The right elbow of a child's arm support hinges above her arm, and this part holds the hinge. The datum is the upright hinge axis, at the height of the elbow block's upper pin.

The block's flat front is 9.3 mm behind the axis, centred 40 mm outward, 19 mm wide, from 33.5 mm below to 8.5 above. It has M4 threads at -5.5 and -19.5 mm and a key 10 × 4 × 1.2 mm between them.

The 6 mm hinge pin stands in a metal bush 10 mm across and 10 high, with a 12 × 1 flange on top. The forearm's horn turns below it: a knuckle 21 mm across round the axis, its top at 26.5 mm, and everything else ahead of the axis. Its stop recess spans 147°, from 7.5 to 13.5 mm radius, with its floor at 19.5. With the elbow at 15° one end points outward; the swing is 110°.

The forearm hangs 6.6 N at 47 mm ahead; a push adds 20 N at 90 mm. 15 a year.

From a foot on the block, the horn climbs outside the arm and arches 40 mm inward to a knuckle over the axis. It is 9 mm thick, which fills the space between the block and the forearm's horn.

The tipping is 20 × 90 + 6.6 × 47 = 2.1 N m. The leg, 14.5 × 9 mm, also stands 40 mm outside the axis. It is worst off with the elbow at about 30°: 2110 × cos 30° = 1.8 N m bend it forward, and 26.6 × 40 + 2110 × sin 30° = 2.1 N m inward. That is 9 + 7 = 16 MPa. I print it in ABS on the foot's back, so the whole arch lies in the layers, where it bears 35 MPa.

The knuckle starts at 27 mm, 0.5 above the other horn, and is as high as the bush. Its seat is reamed after printing. The upper edge is rounded at 3 mm, and the knuckle runs out into the arch like a drop.

Under it hangs a dog 35° wide. In the recess of 147° it leaves the 110° of swing and 1° over at each end. Two M4 screws hold the foot, and a pocket over the key stops it from turning.

The model, in FreeCAD:

```python
"""Right upper horn."""

import math
import FreeCAD as App
import Part
from FreeCAD import Vector

PLAY = 0.5  # between printed faces that move
FIT = 0.2  # between printed faces that locate
LEAD_IN = 0.3
CLEAR_M4 = 4.5
EDGE_R = 1.5
BLOCK_W = 19
BLOCK_R = 8.5
PIN_GAP = 25
HORN_T, HORN_GAP, HORN_REACH, KNUCKLE_R = 9, 0.3, 40, 10.5
KNUCKLE_Z = 26.5
UPPER_KNUCKLE_H = 10
UPPER_KNUCKLE_EDGE = 3
UPPER_FLOOR = KNUCKLE_Z + PLAY
KNUCKLE_TOP = UPPER_FLOOR + UPPER_KNUCKLE_H
KNUCKLE_TAIL, KNUCKLE_TAIL_R = 12, 4  # the upper knuckle runs out into its arch like a drop
BUSH_SEAT, BUSH_FLANGE, BUSH_FLANGE_T = 10, 12, 1  # in the upper knuckle
UPPER_SCREWS = (-5.5, -19.5)
HORN_GRIP = 6.6
KEY_W, KEY_H, KEY_T = 10, 4, 1.2
DOG_IN, DOG_OUT, DOG_ANGLE, DOG_Z = 8, 13.5, 35, 20  # the stop, under the upper knuckle
FOOT_IN, FOOT_OUT, ARCH_IN, ARCH_OUT = HORN_REACH - BLOCK_W / 2, HORN_REACH + BLOCK_W / 2, 33, 47.5
UPPER_HORN = [(FOOT_IN, -PIN_GAP - BLOCK_R, 2), (FOOT_IN, -2, 6), (ARCH_IN, 3, 6), (ARCH_IN, DOG_Z, 15), (KNUCKLE_R + 1, DOG_Z, 2), (KNUCKLE_R + 1, UPPER_FLOOR, 1),
              (3, UPPER_FLOOR, 0), (3, KNUCKLE_TOP - PLAY, 0), (13, KNUCKLE_TOP - PLAY, 8), (19, 33, 4), (ARCH_OUT, 33, 26), (ARCH_OUT, 4, 4), (FOOT_OUT, 0, 4),
              (FOOT_OUT, -PIN_GAP - BLOCK_R, 2)]
HEAD_ROOM = 8
Z = Vector(0, 0, 1)


def cut_bore(part, mouth, diameter, depth):
    """A flat-bottomed bore with a lead-in."""
    r = diameter / 2
    points = [(0, -depth), (r, -depth), (r, -LEAD_IN), (r + LEAD_IN, 0), (0, 0), (0, -depth)]
    section = Part.Face(Part.makePolygon([Vector(x, 0, mouth + z) for x, z in points]))
    return part.cut(section.revolve(Vector(0, 0, 0), Z, 360))


def rounded(corners):
    """The face inside a polygon of (point, radius) corners."""
    bends = []
    for i, (corner, radius) in enumerate(corners):
        back = (corners[i - 1][0] - corner).normalize()
        onward = (corners[(i + 1) % len(corners)][0] - corner).normalize()
        half = back.getAngle(onward) / 2
        reach = radius / math.tan(half)
        middle = corner + (back + onward).normalize() * (radius / math.sin(half) - radius)
        bends.append((corner + back * reach, middle, corner + onward * reach))
    edges = []
    for i, (start, middle, end) in enumerate(bends):
        if corners[i][1]:
            edges.append(Part.Arc(start, middle, end).toShape())
        edges.append(Part.LineSegment(end, bends[(i + 1) % len(bends)][0]).toShape())
    return Part.Face(Part.Wire(edges))


def loop(first, second):
    """The face inside a taut line that runs clockwise round two (centre, radius) wheels."""
    edges = []
    for (a, ra), (b, rb) in ((first, second), (second, first)):
        onward = (b - a).normalize()
        angle = math.degrees(math.acos((ra - rb) / (b - a).Length))
        left = App.Rotation(Z, angle).multVec(onward)
        right = App.Rotation(Z, -angle).multVec(onward)
        edges.append(Part.LineSegment(a + left * ra, b + left * rb).toShape())
        edges.append(Part.Arc(b + left * rb, b + onward * rb, b + right * rb).toShape())
    return Part.Face(Part.Wire(edges))


def horn(way, outline, screws, knuckle, edge):
    """A foot on a block's flat face, and an arch over the child's arm. way: -1 behind the axis, 1 before it. knuckle: its underside and top; it runs out into the arch."""
    foot = way * (HORN_GAP + HORN_T)
    height = knuckle[1] - knuckle[0]
    drop = loop((Vector(0, 0, 0), KNUCKLE_R), (Vector(foot - way * HORN_T / 2, -KNUCKLE_TAIL, 0), KNUCKLE_TAIL_R))
    drop.translate(Vector(0, 0, knuckle[0]))
    boss = drop.extrude(Vector(0, 0, height))
    edge_z = knuckle[1] if way < 0 else knuckle[0]
    boss = boss.makeFillet(edge, [e for e in boss.Edges if abs(e.CenterOfMass.z - edge_z) < 0.01])
    boss = boss.common(Part.makeBox(40, 80, height + 2, Vector(min(foot, foot - way * 40), -40, knuckle[0] - 1)))

    arch = rounded([(Vector(way * HORN_GAP, -out, z), radius) for out, z, radius in outline])
    part = arch.extrude(Vector(way * HORN_T, 0, 0))
    rim = [e for e in part.Edges if e.BoundBox.XLength < 0.01 and e.CenterOfMass.y < -3.1]
    part = part.makeFillet(EDGE_R, rim)
    part = part.fuse(boss).removeSplitter()

    into = Vector(way, 0, 0)
    for z in screws:
        face = Vector(way * HORN_GAP, -HORN_REACH, z)
        part = part.cut(Part.makeCylinder(CLEAR_M4 / 2, HORN_T + 1, face, into))
        part = part.cut(Part.makeCylinder(HEAD_ROOM / 2, HORN_T - HORN_GRIP, face, into))
    size = Vector(2 * (KEY_T + FIT), KEY_W + FIT, KEY_H + FIT)
    key = Part.makeBox(size.x, size.y, size.z, Vector(foot, -HORN_REACH, sum(screws) / 2) - size * 0.5)
    return part.cut(key)


part = horn(-1, UPPER_HORN, UPPER_SCREWS, (UPPER_FLOOR, KNUCKLE_TOP), UPPER_KNUCKLE_EDGE)

dog_h = UPPER_FLOOR + 1 - DOG_Z
dog = Part.makeCylinder(DOG_OUT, dog_h, Vector(0, 0, DOG_Z), Z, DOG_ANGLE)
dog = dog.cut(Part.makeCylinder(DOG_IN, dog_h, Vector(0, 0, DOG_Z)))
dog.rotate(Vector(0, 0, 0), Z, 270 - DOG_ANGLE)
part = part.fuse(dog).removeSplitter()

part = cut_bore(part, KNUCKLE_TOP, BUSH_FLANGE + 2 * FIT, BUSH_FLANGE_T)
part = cut_bore(part, KNUCKLE_TOP - BUSH_FLANGE_T, BUSH_SEAT, UPPER_KNUCKLE_H)

result = part.removeSplitter()
Part.show(result)
```
